After a breaker trips, pressing its handle down must push a released lever back under its latch. A cross pin in the handle's U-shaped carrier does the pushing.

- The carrier's two legs are 2 mm thick, with inner faces 15.9 mm either side of the mid-plane. Their holes will be punched to suit the pin.
- The lever is 2.5 mm thick and touches the pin at the mid-plane.
- Load: 150 N on the handle, 70 mm from its pivot, acts on the lever at an arm of 28 mm. The mechanism's springs add 2.5 N m to the handle's torque, which makes about 465 N on the pin.
- The case walls stand 19.7 mm from the mid-plane on both sides.
- The pin must not work loose over the breaker's life.
- Dry indoor air; 30,000 pins a year.

The load falls midway between the legs, so bending sets the diameter. With the legs' centres 33.8 mm apart, the moment is 465 × 33.8 / 4 = 3,930 N mm. A 5 mm pin then sees about 320 MPa if its ends are taken as free, and the riveted ends lower this. A 4 mm pin would see about 625 MPa, too much for this soft steel.

C10C wire is headed cold at one end, passed through both legs, and spun over at the other. That needs a ductile steel and leaves nothing to come loose. The finished heads are 7.5 mm across and only 0.8 mm thick, so they end 18.7 mm from the mid-plane and clear the case walls by 1 mm. The shank is one plain diameter, which keeps the heading tool simple.

CAD program (build123d, mm):

```python
"""Reset pin."""

from build123d import *

PIN_D = 5
SHEET = 2
YOKE_X = 15.9


def stepped(start, *steps, bore=0):
    """A round piece along z, from its steps (diameter, length)."""
    with BuildPart() as piece:
        for diameter, length in steps:
            with Locations((0, 0, start + length / 2)):
                Cylinder(diameter / 2, length)
            start += length
        if bore:
            Hole(bore / 2, 100)
    return piece.part


riveted = True
diameter = PIN_D
half = YOKE_X + SHEET
riveted = riveted

head = (1.5 * diameter, 0.8)

result = stepped(-half - 0.8, head, *([(diameter, 2 * half), head] if riveted else [(diameter, 2 * half + 1.8)]))
```
